- Joins two parallel cells at one pole of a flight battery to the power lead.
- Datum: midway between the two cells, on their end faces. The cells' middles lie at y ±11.45 mm.
- Lead: 10 AWG, 5 mm thick over its insulation, with a core of about 3 mm. It runs parallel to the cells, its axis at x 11.95. It is soldered to the link before the link is laser welded to the cells.
- The lead runs down an insulated bore, 8.1 mm across, centred at x 11.45. The soldered joint must lie inside it, within 11 mm of the cells' ends. At the minus pole three balance wires, 0.8 mm thick and up to 12.6 V off, run through the same bore, so the bare joint must be covered toward them.
- A plate at another potential begins at x 15.9.
- At the plus pole each cell ends in a button, 10 mm across. The can's rim round it is minus, and lies only 0.3 mm lower. A card ring, 0.25 mm thick, must cover each rim before the link goes on.
- An end plate lies flat on top, so nothing may stand up there.
- Current: 90 A at most, 45 A from each cell.
- Shut in, with warm cells. 10,000 a year.

Copper keeps the loss low, and 0.3 mm is thin enough to weld to a cell and to fold in the stamping die.

A strip of 14 x 36.9 mm covers both cells' ends, with 4 mm corners. From its middle a tab, 6.4 mm wide, runs sideways and is folded down into the bore, to 9.7 mm below the cells' ends. Its outer face stands at x 9.45, where the side of the lead's insulation lies. The stripped core would stand 1 mm off the tab, so it is set over by 1 mm, and the two are soldered along their length. The tab's corners then pass the bore with 0.1 mm to spare, so it can't be wider, and no shrink sleeve fits round it. Instead, polyimide tape is laid over the soldered core, out to the tab's edges and 1 mm past its end. Beside those edges the bore leaves less than 0.4 mm, so no balance wire gets behind the tape. The tab stays 6.4 mm from the neighbouring plate.

At 90 A the tab's 1.92 mm² lose about 0.07 W per millimetre. Only the short piece between strip and solder carries the full current alone, so the heat stays small. Where the tab leaves the strip, 1.5 mm fillets ease the corners. The bend has an inner radius of 0.3 mm.

The model, in CadQuery:

```python
"""Terminal link, one at each pole. It is drawn upside down: z 0 is the strip's outer face, the cells' ends lie at z 0.3, and +z points down into the bore.
The lead's core is soldered along the tab and taped over before the link is welded on. The bore keeps the joint off the cans, and the tape keeps it off the balance wires. The link loses 0.6 W at 90 A."""

import math

import cadquery as cq

SUPPLY_D = 5
CELL_PITCH = 22.9
LINK_T = 0.3
LINK_W = 14
LINK_R = 4
LINK_BEND = 0.3
LEAD_X, TAB_W, TAB_L = CELL_PITCH / 2 - 0.5, 6.4, 10
TAB_AT = CELL_PITCH - LEAD_X - SUPPLY_D / 2  # from the middle of its cells to the face on which the lead lies


def terminal_plan(end):
    """A strip over two cells, along y, with a tab that runs out to end."""
    tab = cq.Workplane("XY").box(end, TAB_W, LINK_T, centered=(False, True, False))
    return (
        cq.Workplane("XY")
        .box(LINK_W, CELL_PITCH + LINK_W, LINK_T, centered=(True, True, False))
        .edges("|Z")
        .fillet(LINK_R)
        .union(tab)
        .edges("|Z")
        .edges(cq.selectors.BoxSelector((LINK_W / 2 - 0.01, -TAB_W, -1), (LINK_W / 2 + 0.01, TAB_W, 1)))
        .fillet(1.5)
    )


width = TAB_W
face = TAB_AT
height = TAB_L

radius = LINK_BEND + LINK_T
bend_x = face - radius
c = math.sqrt(0.5)

upright = (
    cq.Workplane("XZ")
    .moveTo(bend_x, 0)
    .threePointArc((bend_x + radius * c, radius - radius * c), (face, radius))
    .lineTo(face, height)
    .lineTo(face - LINK_T, height)
    .lineTo(face - LINK_T, radius)
    .threePointArc((bend_x + LINK_BEND * c, radius - LINK_BEND * c), (bend_x, LINK_T))
    .close()
    .extrude(width / 2, both=True)
)

result = terminal_plan(bend_x).union(upright)
```
